- Closes the base end of a grapple's hydraulic cylinder and joins it to the eye that anchors it.
- Datum: the eye's axis, which crosses the cylinder's axis at a right angle.
- Eye: a steel sleeve, 65 outside diameter and 160 long.
- Barrel: bore 70, outside 90. Its end lies 54 from the datum and is counterbored to 72 as far as 60, where a 1 mm step is left.
- The piston stops against the cap's inner face, at 60.
- Pressure 22 MPa, proved at 33 MPa; the joint to the barrel must be oil-tight.
- Loads: 85 kN pushing the cap toward the eye, and as much pulling the barrel away from it when the piston stalls at the far end. When the cylinder retracts, on its 40 mm rod's side, 57 kN pulls the cap away from the eye.
- Needed: 150 a year.

Both neighbours are steel and both joints are permanent, so the cap is a solid of weldable S355, turned and then milled at one end.

The head is 71.9 across and enters the barrel's counterbore until it meets the step, which puts the piston's stop at 60. Its outer part stands 11 clear of the barrel, giving a fillet weld a corner all round. With a leg of 6 the weld sees 85,000 / (π × 72 × 4.2) = 89 MPa, and it also seals the oil.

Behind the head a neck of 56 leads to the eye. A neck as wide as the head would overhang the 65 mm sleeve, while 56 lands wholly on it. The neck sees only 85,000 / 2,463 = 35 MPa. Between eye and head it leaves 10.5 for the welding torch.

The end is milled to a 65 mm saddle, so the cap sits on the eye without a gap. A fillet weld all round the neck takes the 57 kN pull. With a leg of 6 its throat averages only about 3.3, as the corner opens out toward the saddle's two tips, and it sees 57,000 / (π × 56 × 3.3) = 98 MPa.

The model, in CadQuery:

```python
"""Base cap."""

import cadquery as cq

CYL_D = 90
EYE_D = 65
CAP_NECK_D = 56
CAP_D = 72
CAP_NECK_TO = 43
CAP_FACE = 60

neck = cq.Workplane("XY").circle(CAP_NECK_D / 2).extrude(CAP_NECK_TO)

cap = (
    cq.Workplane("XY", origin=(0, 0, CAP_NECK_TO))
    .circle((CAP_D - 0.1) / 2)
    .extrude(CAP_FACE - CAP_NECK_TO)
    .faces("<Z").edges().chamfer(3)
    .faces(">Z").edges().chamfer(0.3)
)

# The eye crosses the neck and shapes its lower end
eye = cq.Workplane("YZ").circle(EYE_D / 2).extrude(CYL_D / 2, both=True)

result = cap.union(neck).cut(eye)
```
